This shaft takes an air motor's torque, 19 N m at stall, into a chain sprocket and passes half of it on to a gear, in a wet machine built 120 times a year. From the sprocket's mid-plane, positive toward the motor: two bearings of 12 mm bore fill 15.85 to 23.85 mm on both sides; the sprocket has a 14 mm bore from −2.6 to 15.75 and a 5 x 16 key centred at 6. The gear's hub, of 10 mm bore, runs from −24.5 to −43.5 with a 3 x 18 key centred at −34 and a clip for an 8 mm groove outside it. Both keys lie in line, on the same side of the shaft, for the gear times a second chain to this one. A sleeve with a 3/8 inch square starts at 25.5, the motor's own square ends at 41, and a cover wall stands at −49.

Every neighbour slides on from one end or the other, so the diameters step down outward from a collar. The shaft is turned from 303 bar from each end in collets; key seats and square are then milled.

- **Collar:** 18 mm, from −5.6 to −2.6. It locates the sprocket, which the bearing's inner ring shuts in on the other side.
- **Journals:** 12.01 mm, a light press in the bearings.
- **Gear end:** 9.98 mm, with the clip's groove at −43.6 and the end at −46.5, 2.5 mm short of the wall.
- **Motor end:** a 9.5 mm square from 25.5 to 40, which leaves 1 mm to the motor's own.

The square is the weakest place for torque. Its inscribed circle alone gives 16 × 19,000 / (π × 9.5³) = 113 MPa in shear at stall, against about 140 MPa at yield. The gear end carries 9.5 N m at 49 MPa before its key seat is allowed for.

The part in CadQuery (millimetres):

```python
"""Drive shaft."""

import cadquery as cq

SPROCKET_W = 5.2
GEAR_HUB_L = 19
FRAME_X = 18
BEARING_W = 8
JOURNAL_D = 12
SEAT_DEPTH = 6
SHAFT_D, STUB_D, END_FLOAT, STUB_X, STUB_END, GEAR_END = 14, 10, 0.3, 24.5, 40, 46.5
BEARING_X = FRAME_X + SEAT_DEPTH - BEARING_W - END_FLOAT / 2
SHAFT_COLLAR_D, SHAFT_COLLAR_L = 18, 3  # locates the sprocket along the shaft
SQUARE, SQUARE_X = 9.5, 25.5  # 3/8 inch drive to ISO 1174
HUB_PLAY = 0.02
CLIP_D = 8
CLIP_GROOVE = 1.05
SPROCKET_KEY, STUB_KEY = (5, 16), (3, 18)  # DIN 6885 A, width and length
KEY_SINK = {3: 1.8, 5: 3}
SPROCKET_KEY_X, STUB_KEY_X = 6, 34
CLIP_X = STUB_X + GEAR_HUB_L + 0.1


def shaft_blank():
    stub, seat, face = (STUB_D - HUB_PLAY) / 2, (SHAFT_D - HUB_PLAY) / 2, SPROCKET_W / 2
    journal, pass_r = (JOURNAL_D + 0.01) / 2, (JOURNAL_D - 0.1) / 2
    collar, collar_end = SHAFT_COLLAR_D / 2, -face - SHAFT_COLLAR_L
    left = [
        (0, -GEAR_END),
        (stub - 0.5, -GEAR_END),
        (stub, -GEAR_END + 0.5),
        (stub, -CLIP_X - CLIP_GROOVE),
        (CLIP_D / 2, -CLIP_X - CLIP_GROOVE),
        (CLIP_D / 2, -CLIP_X),
        (stub, -CLIP_X),
        (stub, -STUB_X),
        (journal - 0.3, -STUB_X),
        (journal, -STUB_X + 0.3),
        (journal, -BEARING_X),
        (seat - 0.3, -BEARING_X),
        (seat, -BEARING_X + 0.3),
    ]
    middle = [
        (seat, collar_end),
        (collar - 0.3, collar_end),
        (collar, collar_end + 0.3),
        (collar, -face - 0.3),
        (collar - 0.3, -face),
        (seat, -face),
    ]
    right = [
        (seat, BEARING_X - 0.3),
        (seat - 0.3, BEARING_X),
        (journal, BEARING_X),
        (journal, STUB_X),
        (pass_r, STUB_X + 0.5),
        (pass_r, STUB_END - 1),
        (pass_r - 1, STUB_END),
        (0, STUB_END),
    ]
    return (
        cq.Workplane("XZ")
        .polyline(left + middle + right)
        .close()
        .revolve(360, (0, 0, 0), (0, 1, 0))
    )


def square_drive(start, length):
    """The waste around the four flats of a drive square."""
    return (
        cq.Workplane("XY")
        .workplane(offset=start)
        .circle(SQUARE)
        .rect(SQUARE, SQUARE)
        .extrude(length)
    )


def keyseat(d, key, z):
    wide, long = key
    return (
        cq.Workplane("YZ")
        .workplane(offset=d / 2 - KEY_SINK[wide])
        .center(0, z)
        .slot2D(long, wide, 90)
        .extrude(d)
    )


result = (
    shaft_blank()
    .cut(square_drive(SQUARE_X, STUB_END - SQUARE_X))
    .cut(keyseat(SHAFT_D, SPROCKET_KEY, SPROCKET_KEY_X))
    .cut(keyseat(STUB_D, STUB_KEY, -STUB_KEY_X))
)
```
